A load backrest on a stacker's forks keeps cartons from sliding against the mast, and this cross member closes its frame under the bars. The frame's two uprights are 40 x 10 mm steel flats with inner faces 800 mm apart and their 40 mm side pointing fore and aft, and five vertical 30 x 8 mm bars, 130 mm apart and with their 30 mm side also fore and aft, stand on the member. Leaning cartons press on it rearward with up to 950 N spread over its length when the truck brakes with the forks tilted back; 300 a year, indoors.

The cartons push rearward, so the member's depth belongs in that direction. A 40 x 10 mm flat laid with its 40 mm side fore and aft has a modulus of 2,667 mm³. The spread load bends it with 950 x 800 / 8 = 95 N m, or 36 MPa. Stood on edge, the same bar would see 142 MPa and sag visibly.

Laid this way it also matches the uprights edge for edge, and its broad upper side gives the five bars a seat wide enough to weld all round.

Plain S235 is ample. The bar is sawn square to 800 mm from the same stock as the frame and welded between the uprights. It has no holes, since everything on it is welded.

The part in build123d (millimetres):

```python
"""Backrest rail."""

from build123d import *

Z = Vector(0, 0, 1)
EAR_Y = 400
BACKREST_BAR = (40, 10)


def outline(*corners):
    """A closed outline; a corner's third number rounds it."""
    with BuildSketch() as sketch:
        Polygon(*[c[:2] for c in corners], align=None)
        for x, y, *radius in corners:
            if radius and radius[0]:
                fillet(sketch.vertices().sort_by_distance((x, y, 0))[0], radius[0])
    return sketch.sketch


def oblong(x0, x1, y0, y1, r=0):
    return outline((x0, y0, r), (x1, y0, r), (x1, y1, r), (x0, y1, r))


def plate(sketch, t):
    extrude(sketch, t, dir=Z)


def flat_bar(w, t, length):
    with BuildPart() as part:
        plate(oblong(-w / 2, w / 2, -t / 2, t / 2), length)
    return part.part


result = flat_bar(*BACKREST_BAR, 2 * EAR_Y)
```
